The lower end of a vertical screw axis needs a closing piece that steadies the ball screw and stops the slide. Origin: the screw's axis, at the lower end face of the axis body; y points to the rear. The body is 82 mm wide, from y = -18 to 60, and has M4 threads at (±37.25, -8) and (±16, 56). A bearing of 16 mm outside diameter sits 2 to 7 mm above the origin and must be free to move along the axis. Two buffers with M4 studs stand at (±28, 19), and the slide can press on them with 600 N in all. At its lowest the slide comes down to 5 mm; it is hollow between x = ±23, in front of y = 16. A front strip, at y = -18 to -16.5, ends in a tongue underneath with M3 screws at (±15, -9). Yearly need: 400.

The buffers push this piece away from the body, so it hangs on its four screws and bends between them. I mill it from 6061. The plate is 4 mm thick. Half of the 600 N acts on each side, between screws about 67 mm apart. On a strip 25 mm wide, less the buffer's hole, that gives some 90 MPa, against a yield of about 240 MPa.

The bearing sits above the plate, where the slide comes down. So the boss that holds it is 40 mm wide and ends at y = 13, and the hollow slide passes it with 3 mm on three sides. The boss rises 7 mm. Its 16 mm bore is 5.3 mm deep for a 5 mm bearing, which leaves the screw free to grow. A 13 mm hole below clears the inner ring.

The tongue's M3 threads run up through the boss, 11 mm long. The front edge lies 1.5 mm behind the strip.

The part in CadQuery (millimetres):

```python
"""Z foot. The brief's origin lies at (0, -172, 414) here; the axes point the same way."""

import cadquery as cq


def grid(us, vs):
    return [(u, v) for u in us for v in vs]


def both(half, middle=0):
    return (middle - half, middle + half)


CLEAR = {3: 3.4, 4: 4.5, 5: 5.5, 8: 9, 10: 11}
LEAD_IN = 0.4
Z_X = 41
Z_BACK = -112
Z_FRONT = -190
Z_BODY = (414, 660)
Z_FOOT = 410
Z_END_SCREWS = grid(both(37.25), [-180]) + grid(both(16), [-116])
SCREW_Y = -172
WING_X = 28
Z_BUFFERS = grid(both(WING_X), [-153])
Z_TONGUE_SCREWS = grid(both(15), [-181])


def pad(x, y, z, r):
    """A rectangle, rounded by r, extruded along z."""
    return (
        cq.Workplane("XY", origin=(sum(x) / 2, sum(y) / 2, z[0]))
        .rect(x[1] - x[0], y[1] - y[0])
        .extrude(z[1] - z[0])
        .edges("|Z")
        .fillet(r)
    )


def ream(place, d, depth):
    """The cutter for a bore with a lead-in, going down from its place."""
    return (
        cq.Workplane("XZ", origin=place)
        .polyline([(0, 0), (d / 2 + LEAD_IN, 0), (d / 2, -LEAD_IN), (d / 2, -depth), (0, -depth)])
        .close()
        .revolve(360, (0, 0, 0), (0, 1, 0))
    )


def make_z_foot():
    foot = pad(both(Z_X), (Z_FRONT + 3, Z_BACK), (Z_FOOT, Z_BODY[0]), 3)
    foot = foot.union(pad(both(20), (Z_FRONT + 3, SCREW_Y + 13), (Z_BODY[0], 421), 4))
    top = cq.Plane(origin=(0, 0, 421))
    foot = foot.copyWorkplane(cq.Workplane(top)).pushPoints([(0, SCREW_Y)]).hole(13)
    foot = foot.cut(ream((0, SCREW_Y, 421), 16, 5.3))  # 688 bearing, free to float
    foot = foot.copyWorkplane(cq.Workplane(top)).pushPoints(Z_END_SCREWS).hole(CLEAR[4])
    foot = foot.copyWorkplane(cq.Workplane(top)).pushPoints(Z_BUFFERS).hole(4)
    foot = foot.copyWorkplane(cq.Workplane(top)).pushPoints(Z_TONGUE_SCREWS).hole(3)
    return foot


result = make_z_foot()
```
